Where a gripper's outer link leaves the body, a slot 21.4 mm wide would let fingers and chips in behind it. This shield rides on the link and keeps the slot shut while the link swings from -2.4° to 73.3°. All sizes count from the link's pivot, with angles from the link's length toward the outside. Two 2 mm pins in the link hold the shield, at radius 8.3 mm and angles of 58° and 88°, inside a slot 5.2 mm wide in the link. The link's hub reaches radius 11 mm; its back lies 8.2 mm out at the pivot and slopes inward by 4.7° toward the tip. The body is hollowed to radius 15.4 mm, and its slot's lower edge lies 5.85 mm below the pivot. It sees light knocks only. We need 2,000 a year, from a mould without slides.

An arc about the pivot keeps the same gap to the body at every angle. At radius 15 mm it clears the hollow by 0.4 mm, and at 20.8 mm wide it clears each cheek by 0.3 mm.

The slot's lower edge stands at 113° from the body's axis. Over the swing, the shield must cover 40° to 115° of its own arc. It runs to 122° at one end and to the link's back, at about 30°, at the other.

I mould it in PA6-GF30, which takes knocks in a 1.6 mm wall. A 2 mm web in the middle joins the wall to a lug 4.9 mm wide that enters the link's slot and holds both pins. The mould parts at mid-web, so wall and lug draft away to both sides and the pin holes lie along the draw; no slide is needed.

The part in build123d (millimetres):

```python
"""Root shield."""

from math import cos, radians, sin
from build123d import *

DOWN = (Align.CENTER, Align.CENTER, Align.MAX)
LEAD = 0.3  # lead-in chamfer of bores
OUTER_BACK = 8.2
OUTER_TAPER = 4.7
SHIELD_DOWEL_R = 8.3
SHIELD_DOWEL_ANGLES = (58, 88)
SHIELD_DOWEL_D = 2
WALL = 1.5
DRAFT = 1
TRIM_PLAY = 0.15
BOSS_D = 4
SHIELD_R, SHIELD_W, SHIELD_SPAN = 15, 20.8, (24, 122)
SHIELD_WEB_R, SHIELD_WEB_T, SHIELD_WEB_SPAN, SHIELD_LUG_W = 7, 2, (45, 112), 4.9


def toward(angle, length=1):
    """A step at an angle from +Y toward +X."""
    return Vector(sin(radians(angle)), cos(radians(angle))) * length


SHIELD_DOWELS = [toward(a, SHIELD_DOWEL_R) for a in SHIELD_DOWEL_ANGLES]


def bore(face, points, d, depth, lead=LEAD):
    """Flat-bottomed holes with a lead-in, sunk into the piece that is being built."""
    with Locations(face), Locations(*points):
        if lead:
            CounterSinkHole(d / 2, d / 2 + lead, depth, 90)
        else:
            Cylinder(d / 2, depth, align=DOWN, mode=Mode.SUBTRACT)


def through(points, d, width):
    """Holes along Z through a piece that is centred on Z = 0, led in from both sides."""
    bore(Plane.XY.offset(width / 2), points, d, width)
    bore(level(-width / 2, -1), flipped(points, -1), d, width)


def level(z, up):
    """A face at height z that looks along +Z (up = 1) or -Z (up = -1)."""
    return Plane((0, 0, z), x_dir=(1, 0, 0), z_dir=(0, 0, up))


def flipped(points, up):
    """Plan points as they lie on level(z, up)."""
    return [(Vector(p).X, up * Vector(p).Y) for p in points]


def back_plane(proud):
    return Plane((OUTER_BACK + proud, 0, 0), x_dir=(0, 0, 1), z_dir=toward(90 - OUTER_TAPER))


def arc_band(inner, outer, span):
    """Part of a ring about the origin, between two angles from +Y."""
    middle = sum(span) / 2
    with BuildSketch() as band:
        with BuildLine():
            ThreePointArc(*[toward(a, outer) for a in (span[0], middle, span[1])])
            ThreePointArc(*[toward(a, inner) for a in (span[0], middle, span[1])])
            for a in span:
                Line(toward(a, inner), toward(a, outer))
        make_face()
    return band.sketch


with BuildPart() as shield:
    with BuildSketch() as wall:
        add(arc_band(SHIELD_R - WALL - 0.1, SHIELD_R, SHIELD_SPAN))
        split(bisect_by=back_plane(TRIM_PLAY))
    extrude(amount=SHIELD_W / 2, taper=DRAFT / 2)
    extrude(arc_band(SHIELD_WEB_R, SHIELD_R - WALL / 2, SHIELD_WEB_SPAN), SHIELD_WEB_T / 2, dir=(0, 0, 1))
    with BuildSketch():
        SlotCenterPoint((SHIELD_DOWELS[0] + SHIELD_DOWELS[1]) / 2, SHIELD_DOWELS[1], BOSS_D)
    extrude(amount=SHIELD_LUG_W / 2, taper=DRAFT)
    mirror(about=Plane.XY)
    through(SHIELD_DOWELS, SHIELD_DOWEL_D + 0.1, SHIELD_LUG_W)

result = shield.part
```
